Lower half of the clamp that carries a disruptor on a robot's head. Datum: the barrel's axis, and the clamp's middle along it.

The barrel is 30 mm across. Below it stand two upright plates, 48 mm apart inside and 6 mm thick. Their top edges are 38 mm long and lie 22 mm under the axis. Each plate has two 4.5 mm holes, 10 mm ahead of and behind the middle, 30 mm under the axis. The upper half comes down on this one with four M4 screws, at 24 mm along and 46 mm across, whose ends reach 7 mm below the axis.

The disruptor weighs 2 kg and is recoilless; another 2 kg may hang from this part. With the barrel pointing ahead, a knock along it reaches 130 N before the drive below slips. Outdoors, wet. The tool comes out after every job. Twenty a year.

The weight should go straight into the plates and not hang on screws. So the block has shoulders 60 mm wide that sit on both plates' top edges, and a tongue, 48 mm wide and 16 mm deep, that fits between them. The tongue also ties the plates together. Two M4 threads in each flank of it, 9 mm deep, hold the block down.

The whole profile, with the half bore for the barrel, is constant along its 38 mm, so it is milled from the end in 6061. The shoulders are then stepped from below, and the threads drilled and tapped in a jig.

The top face lies 0.5 mm under the barrel's axis. The upper half can therefore close on the barrel before the two meet. To hold 130 N along the barrel at a friction of 0.2, the halves need 130 / 0.4 = 325 N, about 80 N from each screw. The top threads are 10 mm deep and have 6 mm of metal toward the bore.

CAD program (build123d, mm):

```python
"""Barrel clamp base. The barrel's axis is x."""

from build123d import *

SIDES = (-1, 1)
PITCH = {3: 0.5, 4: 0.7, 5: 0.8, 6: 1.0, 8: 1.25, 14: 2.0}  # ISO 261, coarse
TABLE = (62, 48, 12)
UPRIGHT_T = 6
CLAMP_X = 12
CLAMP_L = 38
CLAMP_Z = 222
CLAMP_TONGUE = 16
CLAMP_SCREWS, CLAMP_PITCH, CLAMP_GAP = [(CLAMP_X + x, CLAMP_Z - CLAMP_TONGUE / 2) for x in (-10, 10)], (24, 46), 1
BARREL_Z = 244
BARREL_D = 30
HIGH = (Align.CENTER, Align.CENTER, Align.MAX)


def grid(pitch, centre=(0, 0)):
    return [(centre[0] + a * pitch[0] / 2, centre[1] + b * pitch[1] / 2) for a in SIDES for b in SIDES]


def at(point, out, x_dir=None):
    """A place on a face, with z pointing out of the metal."""
    return Location(Plane(point, x_dir=x_dir, z_dir=out))


def on_side(points, y, side):
    return [at((x, y, z), (0, side, 0)) for x, z in points]


def bore(diameter, depth, lead_in=0):
    Cylinder(diameter / 2, depth, align=HIGH, mode=Mode.SUBTRACT)
    if lead_in:
        Cone(diameter / 2, diameter / 2 + lead_in, lead_in, align=HIGH, mode=Mode.SUBTRACT)


def tapped(size, depth):
    """A blind thread, with its tapping hole two pitches deeper."""
    bore(size, depth)
    bore(tap_drill(size), depth + 2 * PITCH[size])


def tap_drill(size):
    return {8: 6.8}.get(size, size - PITCH[size])


CLAMP_W = TABLE[1] + 2 * UPRIGHT_T

with BuildPart() as base:
    with BuildSketch(Plane.YZ):
        with Locations((0, -CLAMP_GAP / 2)):
            Rectangle(CLAMP_W, BARREL_Z - CLAMP_Z - CLAMP_GAP / 2, align=(Align.CENTER, Align.MAX))
        with Locations((0, CLAMP_Z - BARREL_Z)):
            Rectangle(TABLE[1], CLAMP_TONGUE, align=(Align.CENTER, Align.MAX))
        Circle(BARREL_D / 2, mode=Mode.SUBTRACT)
    extrude(amount=CLAMP_L / 2, both=True)
    with Locations(*[(x, y, -CLAMP_GAP / 2) for x, y in grid(CLAMP_PITCH)]):
        tapped(4, 10)
    for side in SIDES:
        with Locations(*on_side([(x - CLAMP_X, z - BARREL_Z) for x, z in CLAMP_SCREWS], side * TABLE[1] / 2, side)):
            tapped(4, 9)

result = base.part
```
